Something has to pull the lens firmly onto its seat in a bayonet adapter. There is only a thin gap for it, between the fixed lugs of the front flange and the lugs of the lens.

Datum: the flange's flat back; angles anticlockwise seen from the lens. The flange lugs span 32–77°, 136–206° and 262–323°, with tips at radius 22.65. The lens lugs reach radius 23.7, arrive turning clockwise, and their faces run 0.5 mm behind the datum. Aim for 20 to 60 N in all, shared by the three lugs, with nothing for a lens lug to catch on.

The barrel gives a round ledge, 52.7 mm across and 0.45 mm deep, around a 50 mm opening. A 2.5 mm pin at radius 27.3, 298.5°, can locate the part; the space around it is open to radius 29.7. A stop block fills radius 23.1 to 24.6 from 133 to 141°.

Expect outdoor use and many lens changes. We build 1,500 adapters a year, with one of these in each.

With 0.5 mm of room, a flat spring fits where a coil could not. I use 0.4 mm hard 301 stainless strip, laser-cut in one piece: a 52.4 mm ring with three leaves, centred at 50, 170 and 290° behind the flange lugs. It drops loosely onto the ledge, and an ear with a 2.8 mm hole over the pin fixes its angle.

Each leaf is 1.6 mm wide, freed from the 1 mm band by a 0.8 mm slit. It is formed into an arch 0.6 mm high, so the lens lug flattens it by 0.5 mm. The lug meets the attached root first and slides up a ramp; the free end points away from it. Inner corners are cut back to stay clear of the flange's gaps.

Crest and root are rounded to R45. Pressed flat, that strains the surface by 0.2 / 45 = 0.44 %, which hard strip springs back from.

I estimate 38 N in all, but 17 to 73 N at the limits of forming and thickness, so the target can be missed there.

The model, in CadQuery:

```python
"""Spring ring.

z = 0 is the ring's face away from the lens, and z points to the lens: the flange's back is at z = RING_T.
The x axis lies at LEAF_AT, 50 degrees anticlockwise from the flange's zero.
"""

import cadquery as cq
from math import asin, cos, degrees, radians, sin, sqrt, tan

GAPS = [(-28.5, 27), (81.5, 131.5), (211, 257)]  # the flange's gaps, between the centres of their round ends; only their number is used here
LENS_LUG_DEPTH = 2.6  # from the seat to the face of the lens's lugs
FLANGE_T = 2.1
RING_D, RING_T, SLIT, EAR_D = 52.4, 0.4, 0.8, 4.4
LEAF_AT, LEAF_IN, LEAF_W, LEAF_CORNER = 50, 22.8, 1.6, 1.2
LEAF_FOOT, SLIT_END, LEAF_ROOT = 20.5, 25.5, 29  # degrees from the crest; the bends are radial
LEAF_BEND_R = 45  # so wide a round springs back from being pressed flat
LEAF_PRESS = 0.5
LEAF_R, LEAF_RISE = LEAF_IN + LEAF_W / 2, LENS_LUG_DEPTH + LEAF_PRESS - FLANGE_T - RING_T
LEAF_HALF = LEAF_R * tan(radians(LEAF_FOOT))
CREST_BEND = 2 * degrees((LEAF_HALF - sqrt(LEAF_HALF ** 2 - 2 * LEAF_BEND_R * LEAF_RISE)) / LEAF_BEND_R)  # the legs run from the round to the feet
FOOT_BEND = CREST_BEND / 2 / cos(radians(LEAF_FOOT))
TOOTH_AT = 265.5
PIVOT_AT, PIVOT_R = TOOTH_AT + 33, 27.3  # the pin under the ear, 33 degrees on from the tooth of the lens latch
KEY_D = 2.8


def polar(r, angle):
    return (r * cos(radians(angle)), r * sin(radians(angle)))


def arc(outline, r, start, end):
    return outline.threePointArc(polar(r, (start + end) / 2), polar(r, end))


def ring_opening():
    """The opening of the spring ring from the lens side, with the crest of one leaf on the x axis."""
    inner, step = LEAF_IN + LEAF_W + SLIT, 360 / len(GAPS)
    corner = degrees(LEAF_CORNER / LEAF_IN)
    outline = cq.Workplane("XY").moveTo(*polar(inner, LEAF_ROOT - step))
    for i in range(len(GAPS)):
        at = i * step
        tip, root = at - LEAF_FOOT, at + LEAF_ROOT
        outline = arc(outline, inner, root - step, at + SLIT_END)
        outline = outline.tangentArcPoint(polar(inner - SLIT, at + SLIT_END), relative=False)
        outline = arc(outline, inner - SLIT, at + SLIT_END, tip)
        # the corners are clear of the flange's gaps
        outline = outline.lineTo(*polar(LEAF_IN + LEAF_CORNER, tip)).lineTo(*polar(LEAF_IN, tip + corner))
        outline = arc(outline, LEAF_IN, tip + corner, root - corner)
        outline = outline.lineTo(*polar(LEAF_IN + LEAF_CORNER, root)).lineTo(*polar(inner, root))
    return outline.close().extrude(2 * LEAF_RISE, both=True)


def bent_sheet(plane, left, right, bend_r):
    """A sheet with two legs, each a length and an angle from the corner of the lower face, which has the radius bend_r."""
    (left_length, left_at), (right_length, right_at) = left, right
    tangent = bend_r * tan(radians(abs(180 - left_at + right_at) / 2))
    lower = [
        polar(left_length, left_at),
        polar(tangent, left_at),
        polar(tangent, right_at),
        polar(right_length, right_at),
    ]
    up = 2 * [polar(RING_T, left_at - 90)] + 2 * [polar(RING_T, right_at + 90)]
    upper = [(x + dx, y + dy) for (x, y), (dx, dy) in zip(lower, up)]
    return (
        cq.Workplane(plane)
        .moveTo(*lower[0])
        .lineTo(*lower[1])
        .tangentArcPoint(lower[2], relative=False)
        .lineTo(*lower[3])
        .lineTo(*upper[3])
        .lineTo(*upper[2])
        .tangentArcPoint(upper[1], relative=False)
        .lineTo(*upper[0])
        .close()
        .extrude(RING_D / 2)
    )


opening = ring_opening()
leaf_zone = cq.Workplane("XY").circle(LEAF_IN + LEAF_W + SLIT / 2).extrude(2 * LEAF_RISE, both=True)
leaf_blank = leaf_zone.cut(opening)

# the foot and the crest are bent about their own lines and overlap on the flat of the ramp
foot_angle, foot_bend = radians(LEAF_FOOT), radians(FOOT_BEND)
foot_plane = cq.Plane(
    origin=(0, 0, 0),
    xDir=(-sin(foot_angle), cos(foot_angle), 0),
    normal=(cos(foot_angle), sin(foot_angle), 0),
)
foot = bent_sheet(foot_plane, (3.8, 180 + FOOT_BEND), (6, 0), LEAF_BEND_R)

crest_plane = cq.Plane(
    origin=(0, 0, 0),
    xDir=(0, 1, 0),
    normal=(1, 0, -tan(foot_bend) * sin(foot_angle)),
)
crest_slope = degrees(asin(sin(foot_bend) * cos(foot_angle)))
crest = bent_sheet(crest_plane, (10, 180 - crest_slope), (5.5, crest_slope), LEAF_BEND_R + RING_T)

leaf = crest.intersect(leaf_blank).union(foot.intersect(leaf_blank))

# the ear is made on the -x axis, then turned to the pivot
ring = (
    cq.Workplane("XY")
    .circle(RING_D / 2)
    .extrude(RING_T)
    .union(cq.Workplane("XY").center(-PIVOT_R, 0).circle(EAR_D / 2).extrude(RING_T))
    .edges("|Z")
    .edges("<X")
    .fillet(SLIT)
    .cut(cq.Workplane("XY").center(-PIVOT_R, 0).circle(KEY_D / 2).extrude(RING_T))
    .rotate((0, 0, 0), (0, 0, 1), PIVOT_AT - LEAF_AT - 180)
    .cut(opening)
    .cut(leaf_zone)
)
for i in range(len(GAPS)):
    ring = ring.union(leaf.rotate((0, 0, 0), (0, 0, 1), i * 360 / len(GAPS)))

result = ring
```
